Inside a hollow robot joint, three leads of 2.1, 2.1 and 2.4 mm must pass a motor shaft that spins at 2,000 rpm, and the slow output's angle must be carried back to an encoder behind the motor. Measured back from the output's face, the part starts in a recess 40 mm across and 2.5 deep, whose floor has a hole of 36, runs through the shaft's 19 mm bore between 54.5 and 101.9, and ends in a magnetic ring of 17.44 bore and 1.8 width whose rear face lies at 104.2. It turns with the output by up to 180° each way and bears no load but the ring and the leads' rubbing; 20 a year are needed.

The part is a sleeve that keeps still leads off a fast shaft, and a pointer for the encoder. One turned piece does both, so no joint between them can slip.

The shaft's bore of 19 mm limits the outside to 18, which leaves 0.5 all round. A bore of 15 then leaves a 1.5 mm wall and ample room for the leads to twist. A chamfer of 0.5 mm at the output end keeps the bore's edge off their insulation. The leads twist past the far edge too, and would chafe on it if it were left sharp; the wall under the ring is only 1.2 mm there, so that chamfer is 0.3.

At the output, a head 39.96 across and 2.5 thick fills the recess flush and is bonded to the floor round the 36 mm hole. That ledge is only 2 mm wide, but it lies at the head's rim, where it squares the long tube best. At the far end a 17.4 mm seat, 1.8 long, takes the magnetic ring against a shoulder, so its axial place comes from the lathe.

Aluminium 6061 is light on this overhang and does not disturb the magnetic track. The bar is turned between chuck and centre while solid and drilled through afterwards, because a finished thin tube would chatter.

CAD program (build123d, mm):

```python
"""Large cable tube."""

import math
from types import SimpleNamespace as Sizes
from build123d import *

LEAD_IN = 0.5
SLIP = 0.04


def joint_sizes(**j):
    """One joint size. Along z, 0 is the face of the link that holds the motor, and the output looks up."""
    j = Sizes(**j)
    j.face = j.seat + j.out_z  # output face
    j.floor = j.face - 2  # the next link's pilot recess is 2 deep
    j.input = j.seat - j.depth - 6
    j.stack = (j.input - j.setback - j.stack_l, j.input - j.setback)
    j.wall = j.stack[0] - j.coil - 1.5
    j.back = j.wall - max(j.bearing[2], 6)
    j.brake = j.back - BRAKE_L
    j.tube_end = j.brake + READING_GAP  # the tracks of both encoder rings lie here, one round the other
    j.shaft_end = j.tube_end + MAGNET_T + 0.5
    j.hub_end = j.shaft_end + RING_SEAT
    j.reader = j.brake - READER_T
    j.cooled = j.pcb is DRIVE_BOARD
    j.board = j.reader - (HEAT_PLATE_T + HEAT_PAD_T if j.cooled else SPACERS[1])
    j.rear = j.reader - HEAT_PLATE_T if j.cooled else j.back  # a cooled board's plate lies in the housing's hood
    j.sleeve, j.skirt, j.tail, j.ring_d, j.hood = j.body + 4, j.od + 1, j.bearing[0], j.tube[0] + 17, (j.brake_d + 1, j.brake_d + 7)
    return j


BRAKE_L = 12
SPACERS = (3, 5)
READER_T = 1.2
MAGNET_T = 1.8
READING_GAP = 0.8
RING_SEAT = 1.5
TUBE_STEP = 0.6
DRIVE_BOARD = Sizes(name="Drive board", d=74, notches=[(60, 9, 10), (-90, 7.5, 12)], phase_pcd=51, phase_hole=2.15, phase_wire=2.1)
HEAT_PAD_T = 0.5
HEAT_PLATE_T = 3
LARGE = joint_sizes(name="large", frame=25, od=115, flange=9, pcd=102, screws=12, m=4, body=90, depth=27.5, out_z=21, bore=29, shaft=35, out_d=76, out_pcd=57, out_screws=12, out_m=4,
                    in_d=42, in_pcd=35.5, in_m=3, seat=23, web=8, stator=85, stack_l=23, setback=1.5, coil=5.5, gap_d=63, rotor=51, rim=2.2, bearing=(25, 37, 7), tube=(18, 15),
                    brake_d=80, brake_pcd=72, disc=60, lead_d=5.5, pcb=DRIVE_BOARD)


def outline(points, on=Plane.XY):
    """A face through the corners (u, v), or (u, v, radius)."""
    runs = []
    for k, (u, v, *radius) in enumerate(points):
        p = Vector(u, v)
        if not radius or not radius[0]:
            runs.append((p,))
            continue
        a, b = ((Vector(*points[i % len(points)][:2]) - p).normalized() for i in (k - 1, k + 1))
        half = math.radians(a.get_angle(b)) / 2
        reach = radius[0] / math.tan(half)
        runs.append((p + a * reach, p + (a + b).normalized() * (radius[0] / math.sin(half) - radius[0]), p + b * reach))
    edges = []
    for run, after in zip(runs, runs[1:] + runs[:1]):
        edges += [Edge.make_three_point_arc(*run)] if len(run) > 1 else []
        edges += [Edge.make_line(run[-1], after[0])] if (run[-1] - after[0]).length > 1e-6 else []
    return on * Face(Wire(edges))


def turned(profile, on=Plane.XY, mode=Mode.ADD):
    """Revolves a profile of (diameter, z) or (diameter, z, radius) about the plane's z."""
    revolve(on * outline([(d / 2, *rest) for d, *rest in profile], Plane.XZ), Axis(on.origin, on.z_dir), mode=mode)


def cable_tube_profiles(j):
    d, seat, shoulder = j.shaft + 5 - SLIP, j.tube[0] - TUBE_STEP, j.tube_end + MAGNET_T
    outside = [(seat - 0.6, j.tube_end), (seat, j.tube_end + 0.3), (seat, shoulder), (j.tube[0], shoulder), (j.tube[0], j.face - 2.5), (d, j.face - 2.5), (d, j.face)]
    return outside, [(j.tube[1] + 1, j.face), (j.tube[1], j.face - LEAD_IN), (j.tube[1], j.tube_end + 0.3), (j.tube[1] + 0.6, j.tube_end)]


j = LARGE

outside, inside = cable_tube_profiles(j)
with BuildPart() as tube:
    turned(outside + inside)

result = tube.part
```
